- Cools the image processor of a robotic mower, inside a sealed hull without a fan.
- The processor gives off 1.5 W. Its metal can may reach 95 °C while the air in the hull is at 45 °C.
- Datum: the centre of the can's top. The can is flat, 27.6 mm square, and faces up from a level board. The module under it is 30 mm square.
- A cable socket on the same board is centred 28 mm from the datum, to the rear. Cables cross about 20 mm above the can.
- The part hangs on the can alone, so keep it below 25 g. The mower shakes on rough ground.
- Yearly need: 60,000.

Still air carries off about 6 W/m2K. For 1.5 W at a 50 K rise that asks for 1.5 / (6 x 50) = 0.005 m2, or 50 cm2. The can's top has under 8 cm2, so fins are needed.

A 30 x 30 mm comb covers the module. It has a 3 mm base and six fins, 1.5 mm thick and 13 mm high, with 4.2 mm between them. That makes about 60 cm2 and a rise of roughly 42 K, to be tested in the closed hull. At 16 mm total height it stays clear of the cables, and it weighs 17 g.

All fins run one way, so the section can be extruded in 6063 and sawn to 30 mm lengths. Nothing needs machining after that. The pieces are only tumbled.

The part in build123d (millimetres):

```python
"""Heat sink."""

from build123d import *

SINK_SIZE = 30
SINK_HEIGHT = 16
SINK_FINS = 6


def sink_outline():
    fin, base = 1.5, 3
    pitch = (SINK_SIZE - fin) / (SINK_FINS - 1)
    corners = [(SINK_SIZE / 2, 0), (-SINK_SIZE / 2, 0)]
    for k in range(SINK_FINS):
        u = -SINK_SIZE / 2 + k * pitch
        corners += [(u, base)] * (k > 0) + [(u, SINK_HEIGHT), (u + fin, SINK_HEIGHT)] + [(u + fin, base)] * (k < SINK_FINS - 1)
    return corners[::-1]


with BuildPart() as sink:
    with BuildSketch(Plane.YZ):
        Polygon(*sink_outline(), align=None)
    extrude(amount=SINK_SIZE / 2, both=True)

result = sink.part
```
